A door carriage runs on four steel wheels. Each front wheel is driven by its own gear motor through this axle.

Positions count from the wheel's middle:
- Wheel: hub 160 mm long, bore 100, for a 28 x 16 key.
- Two bearings, 80 mm bore and 33 wide, with their near faces at 110 on both sides.
- Two shaft seals for 95 mm, at 94 to 106 on both sides.
- Driven side: a passage of 72 mm bore from 185 to 270, then the gear unit's hollow shaft, 60 mm bore and 200 long, for an 18 x 11 key. The unit is held by its flange and must slide on by hand.
- Other side: a closed cover at 185.
- Wheel load about 60 kN, an estimate: 20 t, with 60% on the two front wheels.
- Torque 1500 N m, 2200 at peak; 1.9 rpm.
- Two a year.

The diameters step down from the wheel outward: 100.08, 95 and 80.02 mm. So the wheel passes freely over the bearing seat and seal track, and is pressed only on its own seat, over a 6 mm taper, until it meets a collar of 115. The bearings stop at shoulders 110 from the middle.

Each bearing carries 30 kN at 126.5 mm from the middle, which makes 3.8 kN m there. With the keyway cut 10 deep, the 100 mm section sees about 44 MPa.

The stub is 59.96 mm, which leaves 0.04 for sliding the gear unit on. It reaches 130 into the hollow shaft, enough for a key 100 long. At 2200 N m the stub, less its keyway, sees a shear of 2 200 000 / 39 300 = 56 MPa, and the key presses its groove with 2200 / 0.03 = 73 kN on 82 x 7 mm, or 128 MPa. Tempered 42CrMo4 bears that with a good reserve.

The axle is turned between centres from 120 bar, keyed, and ground on every seat.

The part in FreeCAD (millimetres):

```python
"""Drive axle."""

import FreeCAD as App
import Part
from FreeCAD import Vector

HUB_W = 160
AXLE_D, STUB_D, SLIP_FIT = 100, 60, 0.04
# Keys: width, length, depth in shaft
WHEEL_KEY = (28, 125, 10)
DRIVE_KEY = (18, 100, 7)
LIP_D = 95
BEARING_D = 80
BEARING_W = 33
BEARING_AT = 110
HOUSING_AT = 89
HOUSING_W = 96
HOUSING_OUT = HOUSING_AT + HOUSING_W
ADAPTER_L = 85
STUB_KEY_AT = HOUSING_OUT + ADAPTER_L + 70
X = Vector(1, 0, 0)
Z = Vector(0, 0, 1)


def turn(profile):
    """Revolves corners (diameter, z) about z."""
    points = [Vector(d / 2, 0, z) for d, z in profile]
    face = Part.Face(Part.makePolygon(points + points[:1]))
    return face.revolve(Vector(0, 0, 0), Z, 360)


def keyway(z, d, key):
    w, length, in_shaft = key
    x, r = d / 2 - in_shaft, w / 2
    low, high = z - length / 2, z + length / 2
    a, b = Vector(x, -r, low + r), Vector(x, -r, high - r)
    c, e = Vector(x, r, high - r), Vector(x, r, low + r)
    slot = Part.Wire([
        Part.LineSegment(a, b).toShape(),
        Part.Arc(b, Vector(x, 0, high), c).toShape(),
        Part.LineSegment(c, e).toShape(),
        Part.Arc(e, Vector(x, 0, low), a).toShape(),
    ])
    return Part.Face(slot).extrude(X * d)


def axle():
    """The gear unit slides onto the stub by hand: the key carries its torque, and its flange holds it on."""
    end = BEARING_AT + BEARING_W + 4
    half = [(LIP_D, BEARING_AT - 3), (LIP_D - 2, BEARING_AT), (BEARING_D + 0.02, BEARING_AT), (BEARING_D + 0.02, end - 2), (BEARING_D - 3, end)]
    hub, collar = HUB_W / 2, HOUSING_AT - 2
    seat = [(LIP_D, -hub), (AXLE_D + 0.08, 6 - hub), (AXLE_D + 0.08, hub), (AXLE_D + 15, hub), (AXLE_D + 15, collar), (LIP_D, collar)]
    tail = [(STUB_D - SLIP_FIT, end), (STUB_D - SLIP_FIT, STUB_KEY_AT + 58), (STUB_D - 4, STUB_KEY_AT + 60), (0, STUB_KEY_AT + 60)]
    shaft = turn([(0, -end)] + [(d, -z) for d, z in half[::-1]] + seat + half + tail)
    shaft = shaft.cut(keyway(0, AXLE_D, WHEEL_KEY))
    return shaft.cut(keyway(STUB_KEY_AT, STUB_D, DRIVE_KEY))


result = axle()
Part.show(result)
```
